Between the two spur stages that roll a robot's forearm runs this shaft, in an oil-filled case. Lengths count from the front bearing's inner face. Roller bearings of 25 × 52 × 15 mm sit from −15 to 0 and from 83 to 98 mm. The output wheel has module 2.5, 115 teeth and 20° pressure angle; it runs at 165 mm centre distance, with its face from 5 to 45 mm. The input wheel is pressed on from the rear: its hub has a 30 mm bore, reaches from 51 to 81 mm and takes a key of 8 × 7 × 28 mm. The shaft passes 237 Nm continuously and 458 Nm at peaks, in both directions. One goes into each of 600 robots a year.

A centre distance of 165 mm with 115 teeth leaves 17 teeth for the pinion, 42.5 mm at the pitch circle. That is too small for a separate gear over a sound shaft, so the teeth are cut into the shaft itself.

The tooth force is 237 / 0.02125 = 11.2 kN. Flank pressure is 190 × 2.5 × √(11,200 / (40 × 42.5) × 1.15) = 1,300 MPa. Tempered steel would pit; case-hardened 16MnCr5 bears about 1,500. Peaks reach 1,800, which it bears only for short times.

The teeth run from 3 to 47 mm, 2 mm past the wheel on each side. The collars next to them are 32 and 35 mm across, below the root circle of 36.25, so the hob runs out freely. They also stop the front bearing and the wheel's hub.

The hub seat is 30.04 mm, for a press fit, and the bearing seats are 25.02. The key lies in a closed seat 28 mm long.

The model, in CadQuery:

```python
"""Layshaft."""

import math
import cadquery as cq

TIGHT = 0.04  # on the diameter of a press fit; half of it on the ground bearing seats
MODULE, TEETH = 2.5, 17
BACKLASH = 0.01  # off a tooth: eccentric rings round this shaft's bearings set its mesh with the output wheel to 0.02
TEETH_START, TEETH_END = 3, 47
LAY_HUB_L = 30
KEY_L = 28


def polar(r, angle):
    return r * math.cos(math.radians(angle)), r * math.sin(math.radians(angle))


def shaft(steps):
    """The profile of a stepped shaft from (diameter, from, to) lengths, with a lead-in at each end."""
    side = [(d / 2, z) for d, start, end in steps for z in (start, end)]
    (r0, z0), (r1, z1) = side[0], side[-1]
    return [(0, z0), (r0 - 1, z0), (r0, z0 + 1), *side[1:-1], (r1, z1 - 1), (r1 - 1, z1), (0, z1)]


def tooth_gaps(module, teeth, start, end):
    """What is cut away between involute teeth of 20 degrees; a tooth points along x."""
    pitch = module * teeth / 2
    base, root, tip = pitch * math.cos(math.radians(20)), pitch - 1.25 * module, pitch + 1.05 * module
    foot = max(base, root + 0.25 * module)
    # the fillet that the hob leaves at a pinion's root
    low, mid, high = root, root + 0.15 * module, root + 0.5 * module
    flare = {low: 0.38 * module, mid: 0.13 * module}

    def unrolled(r):
        a = math.acos(min(base / r, 1))
        return math.degrees(math.tan(a) - a)

    def half(r):
        return math.degrees((math.pi * module / 2 - BACKLASH) / 2 / pitch) + unrolled(pitch) - unrolled(r)

    def at(r, side, k):
        return polar(r, 360 * k / teeth + side * (half(r) + math.degrees(flare.get(r, 0) / r)))

    gaps = cq.Workplane("XY", origin=(0, 0, start)).circle(tip + 1)
    for k in range(teeth):
        first = at(root, -1, k)
        gaps = gaps.lineTo(*first) if k else gaps.moveTo(*first)
        gaps = (
            gaps.threePointArc(at(mid, -1, k), at(high, -1, k))
            .lineTo(*at(foot, -1, k))
            .threePointArc(at((foot + pitch) / 2, -1, k), at(pitch, -1, k))
            .threePointArc(at((pitch + tip) / 2, -1, k), at(tip, -1, k))
            .lineTo(*at(tip, 1, k))
            .threePointArc(at((pitch + tip) / 2, 1, k), at(pitch, 1, k))
            .threePointArc(at((foot + pitch) / 2, 1, k), at(foot, 1, k))
            .lineTo(*at(high, 1, k))
            .threePointArc(at(mid, 1, k), at(low, 1, k))
        )
    return gaps.close().extrude(end - start)


def tip_r(module, teeth):
    return module * (teeth + 2) / 2


LAYSHAFT_BLANK = shaft([
    (25 + TIGHT / 2, -15, 0),
    (32, 0, 3),
    (2 * tip_r(MODULE, TEETH), TEETH_START, TEETH_END),
    (35, 47, 51),
    (30 + TIGHT, 51, 83),
    (25 + TIGHT / 2, 83, 98),
])

blank = cq.Workplane("XZ").polyline(LAYSHAFT_BLANK).close().revolve(360, (0, 0, 0), (0, 1, 0))
key_seat = cq.Workplane("YZ", origin=(16, 0, 51 + LAY_HUB_L / 2)).slot2D(KEY_L, 8, 90).extrude(-5)

result = blank.cut(key_seat).cut(tooth_gaps(MODULE, TEETH, TEETH_START, TEETH_END))
```
